In the top frame of a robot's stand lie four diagonal beams, and each takes one of the robot's M12 mounting bolts. Datum: that bolt's axis at the beam's middle height, z along the beam, y up.

At z = −168 the beam butts squarely against the side of the next one. At z = 343.5, on its centre line, it meets a frame rail at 45°, which leaves its −x side the longer. All members are 80 mm high and flush. Bought brackets or a plate join the ends with pairs of M8 screws, on two lines along the beam 40 mm apart, which find their place only when the frame is squared.

The robot's pad, 79 mm across, bears on the underside at y = −40. The bolt comes from above and clamps with about 12.5 kN; a steel sleeve, 17.5 mm outside, 13.3 mm inside and 77.5 mm long, takes this force down inside the beam. The robot weighs 38 kg and shakes sideways with 100 N. 240 beams a year.

Screws that find their place only at assembly call for slots, so I take slotted 80 x 80 profile in 6063-T6. One end is sawn square, the other mitred at 45°.

The bolt is the real question, for its 12.5 kN would squeeze a hollow section. I bore an 18 mm hole from the top for the sleeve and stop it 3 mm above the underside. The sleeve then presses that skin straight onto the robot's pad, and the upper skin carries nothing. Between the skin's 13.5 mm bolt hole and the sleeve's edge the contact is about 96 mm², so the pressure is 130 MPa, under the 170 MPa at which 6063-T6 yields at the least.

The hole stays between the slots, whose insides begin 10 mm from the centre; at 9 mm radius it leaves 1 mm of wall. The bore is cut on the router, and the beam is anodised.

CAD program (FreeCAD, mm):

```python
"""Beam. Origin on the robot's bolt, z along the beam, y up."""

from math import cos, radians, sin, sqrt

import FreeCAD as App
import Part
from FreeCAD import Vector

CLEARANCE = {3: 3.4, 4: 4.5, 5: 5.5, 6: 6.6, 8: 9, 12: 13.5}
PAD_R = 208
PROFILE, SLOT_PITCH, SLOT_W, SLOT_LIP, SLOT_INSIDE, SLOT_DEPTH, PROFILE_WALL = 80, 40, 8.2, 4.5, 20, 12.2, 2.4
RAIL_L = 780
BEAM_BUTT, BEAM_MITRE = PAD_R - PROFILE / 2, RAIL_L / sqrt(2) - PAD_R  # from the bolt to each end
SKIN = 3
SLEEVE_HOLE = 18


def polar(r, angle):
    return r * cos(radians(angle)), r * sin(radians(angle))


def circle_of(d, count, start=0):
    return [polar(d / 2, start + k * 360 / count) for k in range(count)]


def prism(points, direction):
    """The solid swept by a closed polygon."""
    return Part.Face(Part.makePolygon(points + points[:1])).extrude(direction)


def bored(d, depth):
    """A flat-bottomed seat along -z."""
    return Part.makeCylinder(d / 2, depth, Vector(0, 0, -depth))


def quarters(points):
    """The points at each quarter turn about z."""
    turns = [App.Rotation(Vector(0, 0, 1), a) for a in range(0, 360, 90)]
    return [[tuple(round(c, 2) for c in tuple(turn.multVec(Vector(*p, 0)))[:2]) for p in points] for turn in turns]


def profile_section():
    """Corners of the profile's outline, and of its voids."""
    half, w, wide = PROFILE / 2, SLOT_W / 2, SLOT_INSIDE / 2
    slot = [(-w, 0), (-w, SLOT_LIP), (-wide, SLOT_LIP), (-wide, SLOT_LIP + 2.5), (-w - 0.7, SLOT_DEPTH)]
    slot += [(-u, v) for u, v in slot[::-1]]
    side = [(1.5 - half, -half), *[(c + u, v - half) for c in (-SLOT_PITCH / 2, SLOT_PITCH / 2) for u, v in slot], (half - 1.5, -half)]
    core, web = half - SLOT_DEPTH - PROFILE_WALL, SLOT_PITCH / 2 - 6.5
    neck, out = SLOT_PITCH / 2 - wide - PROFILE_WALL, half - SKIN
    cross = [(-web, -web), (-web, -core), (-neck, neck - web - core), (-neck, -out), (neck, -out), (neck, neck - web - core), (web, -core)]
    corner = half - PROFILE_WALL, SLOT_PITCH / 2 + wide + PROFILE_WALL
    voids = [sum(quarters(cross), []), *quarters([(SLOT_PITCH / 2 + x, SLOT_PITCH / 2 + y) for x, y in circle_of(7, 12)]),
             *quarters([(corner[i], corner[j]) for i, j in ((0, 0), (1, 0), (1, 1), (0, 1))])]
    return sum(quarters(side), []), voids


def profile(start, end):
    rim, voids = profile_section()
    body, *cores = [prism([Vector(x, y, start) for x, y in points], Vector(0, 0, end - start)) for points in [rim, *voids]]
    return body.cut(cores)


bar = profile(-BEAM_BUTT, BEAM_MITRE + PROFILE)

# the mitre, at 45 degrees through (0, 0, BEAM_MITRE)
reach = 2 * PROFILE
waste = prism([Vector(-reach, -PROFILE, BEAM_MITRE + reach),
               Vector(reach, -PROFILE, BEAM_MITRE - reach),
               Vector(reach, -PROFILE, BEAM_MITRE + reach)], Vector(0, 2 * PROFILE, 0))
beam = bar.cut(waste)

# the top face, with its x along the beam and its normal up
top = App.Placement(Vector(0, PROFILE / 2, 0), App.Rotation(Vector(0, 0, 1), Vector(1, 0, 0), Vector(0, 1, 0)))
for hole in (bored(CLEARANCE[12], PROFILE), bored(SLEEVE_HOLE, PROFILE - SKIN)):
    beam = beam.cut(hole.transformed(top.toMatrix()))

result = beam.removeSplitter()
Part.show(result)
```
